The end of a field gantry's bridge slides up and down on square steel guides. Plates at its top and bottom surround each guide, and a replaceable bearing must line each opening. Design the one for the first guide of each pair; the second guide's has more play. Measured from the guide's axis:

- Guide: 100 mm square tube, corner radius 8 mm, painted
- Plate: 20 mm thick, with a 125 mm square opening of 15 mm corner radius
- M8 threads in the plate at ±78 mm along the bridge; steel sleeves of 12 mm take the screws' clamping force
- Side load: 4.2 kN on one bearing
- Running play: about 1 mm a side, as the guides are welded, not machined
- A fixed stop comes within 30 mm of the plate's outer face; along the bridge it reaches up to 50 mm to either side
- Slow travel, rain and dust, no grease
- It must be changed with the guide in place
- The machines of one year need eight sets

A closed ring could only come off over the end of the guide, so I split the bearing into two like halves. Each slips in from the side and is held by one screw.

Acetal runs dry on painted steel and takes up little water. Its bearing length is 45 mm: 20 mm inside the plate's opening and a 25 mm flange outside, which still clears the stop by 5 mm. The screws' heads stand out further, but at 78 mm they pass beside the stop. The flat of the guide is 84 mm wide, so 4.2 kN presses with about 1.1 MPa, which is low for acetal.

The bore is 102 mm square for the play asked. The plug is 124.6 mm across and drops into the opening without force, so the opening's edges take the side load and the screws don't. Acetal creeps under a screw head, so the 12.5 mm hole fits round the steel sleeve.

Sixteen halves a year don't pay for a mould. They are milled from plate.

The model, in build123d:

```python
"""Guide liner."""

from math import cos, radians, sin
from build123d import *

def box(w, h, wall):
    return {"type": "box", "w": w, "h": h, "wall": wall, "r": 2 * wall}


def pipe(d, wall):
    return {"type": "tube", "d": d, "wall": wall}


def ring(d, count, start=0):
    return [(d / 2 * cos(radians(start + 360 * k / count)), d / 2 * sin(radians(start + 360 * k / count))) for k in range(count)]


GUIDE_W = 100
GUIDE = box(GUIDE_W, GUIDE_W, 4)
COLLAR_T = 20
LINER_SEAT, LINER_R, LINER_FLANGE, LINER_T, LINER_PLAY, LINER_SCREWS = 125, 15, (190, 150), 25, 2, ring(156, 2)
LINER_SLEEVE = pipe(12, 1.5)
LINER_SPLIT = 0.5
UP = (Align.CENTER, Align.CENTER, Align.MIN)


def outline(points, radius=0):
    """A polygon, with its corners rounded."""
    with BuildSketch() as sketch:
        add(Face(Wire.make_polygon(points)))
        if radius:
            fillet(sketch.vertices(), radius)
    return sketch.sketch


def oblong(w, h, radius=0, at=(0, 0)):
    return outline([(at[0] + i * w / 2, at[1] + j * h / 2) for i, j in ((-1, -1), (1, -1), (1, 1), (-1, 1))], radius)


def prism(sketch, z0, z1, plane=Plane.XY, mode=Mode.ADD):
    """A sketch on a plane, from one height over that plane to another."""
    extrude([face.moved(plane.offset(z0).location) for face in sketch.faces()], z1 - z0, dir=plane.z_dir, mode=mode)


def cut(sketch, z0, z1, plane=Plane.XY):
    prism(sketch, z0, z1, plane, Mode.SUBTRACT)


def rounds(points, d, z0, z1, plane=Plane.XY, mode=Mode.ADD):
    with Locations(plane):
        with Locations(*[(x, y, min(z0, z1)) for x, y in points]):
            Cylinder(d / 2, abs(z1 - z0), align=UP, mode=mode)


def holes(points, d, z0, z1, plane=Plane.XY):
    rounds(points, d, z0, z1, plane, Mode.SUBTRACT)


play = LINER_PLAY

with BuildPart() as p:
    prism(oblong(*LINER_FLANGE, LINER_R), 0, LINER_T)
    prism(oblong(LINER_SEAT - 0.4, LINER_SEAT - 0.4, LINER_R), -COLLAR_T, 0)
    cut(oblong(GUIDE_W + LINER_PLAY, GUIDE_W + play, GUIDE["r"] + LINER_PLAY / 2), -COLLAR_T, LINER_T)
    holes(LINER_SCREWS, LINER_SLEEVE["d"] + 0.5, 0, LINER_T)
    split(bisect_by=Plane.YZ.offset(LINER_SPLIT))

result = p.part
```
